Needed: the outer seal between the bowl and the lid of a centrifuge rotor, so that liquid from a broken bottle stays inside. 500 a year.

Datum: rotor axis, z = 0 on the bowl's edge.

- The bowl's neck is 2.5 mm thick, inside radius 176, and upright for a few millimetres below its edge.
- The lid comes straight down. Its flat underside stops at z = 2.5 if nothing bends; its rim yields about 1 mm per 112 N. Its skirt starts at radius 183 and hangs to z = −1.5.
- Push on the lid's rim: about 200 N at most.
- A steel hoop, 6 high × 0.5 thick, inside radius 179.8, from z = −5 to 1, is to be built in against the spin.
- Buckets pass through the opening and reach a radius of 162.4.
- It stays on by itself at 6,000 rpm and with the lid off.
- Autoclaving at 121 °C, detergent, ethanol.

EPDM stands steam, detergent and ethanol. The section is a channel that grips the neck: 1.9 mm wide on a 2.5 mm wall, with legs 7 mm deep inside and 5 outside. The outer leg would lift away at speed, so the hoop is moulded into it.

Two features seal. A ridge of 1.5 mm radius stands directly over the neck's wall, so the lid's push goes straight into the metal. Its top is at z = 4, so the lid is sprung by up to 1.5 mm: 1.5 × 112 = 168 N at most. A thin lip reaches in to a radius of 168.5 and up to z = 5. The ridge hardly squashes under 168 N spread round the rim (0.15 N/mm) and holds the lid near z = 4, so the lip folds by about 5 − 4 = 1 mm; it follows the lid if the rim lifts by less than that. The opening still clears the buckets by 6 mm.

The seal is compression moulded round the primed hoop. The channel opens along the pull, and the mould parts at the lip's tip and the upper rib, off the sealing faces. Small ribs run round both sides.

The model, in OpenSCAD:

```openscad
// Rim seal.

$fn = 96;

CHAMFER = 0.5;
BOWL_T = 2.5;
NECK_R = 176;
SEAL_IN = 173.5;
SEAL_OUT = 181;
SEAL_TOP = 2.5;
INNER_LEG = 7;
OUTER_LEG = 5;
SEAL_GRIP = 0.3;  // a side, on the neck
LIP_R = 168.5;
LIP_TOP = 5;
LIP_TIP = 1;
LIP_ROOT = 1.3;
RIB_H = 0.5;
RIB_STEP = 2.2;
RIDGE_H = 1.5;
// a steel band in the outer leg keeps it on the neck at speed
HOOP_R = 179.8;
HOOP_T = 0.5;
HOOP_H = 6;
eps = 0.01;

// A channel that grips the neck, a ridge on which the lid bears, and a lip that follows the lid.
module seal_section() {
    inner = NECK_R + SEAL_GRIP;
    outer = NECK_R + BOWL_T - SEAL_GRIP;
    steps = 24;

    polygon(concat(
        [
            [SEAL_IN, -INNER_LEG],
            [inner - CHAMFER, -INNER_LEG], [inner, -INNER_LEG + CHAMFER],
            [inner, -CHAMFER], [inner + CHAMFER, 0],
            [outer - CHAMFER, 0], [outer, -CHAMFER],
            [outer, -OUTER_LEG + CHAMFER], [outer + CHAMFER, -OUTER_LEG],
            [SEAL_OUT, -OUTER_LEG]
        ],
        // rounded outer shoulder
        [for (i = [0:steps]) let (a = 90 * i / steps)
            [SEAL_OUT - SEAL_TOP + SEAL_TOP * cos(a), SEAL_TOP * sin(a)]],
        [
            [NECK_R - 1, SEAL_TOP],
            [LIP_R, LIP_TOP],
            [LIP_R, LIP_TOP - LIP_TIP],
            [SEAL_IN, SEAL_TOP - LIP_ROOT]
        ]
    ));

    translate([NECK_R + BOWL_T / 2, SEAL_TOP])
        circle(RIDGE_H);

    for (leg = [[SEAL_IN, 3], [SEAL_OUT, 2]], k = [0:leg[1] - 1])
        translate([leg[0], -(k + 0.5) * RIB_STEP])
            circle(RIB_H, $fn = 4);
}

module hoop_section() {
    translate([HOOP_R, -OUTER_LEG - eps])
        square([HOOP_T, HOOP_H + eps]);
}

rotate_extrude($fn = 480)
    difference() {
        seal_section();
        hoop_section();
    }
```
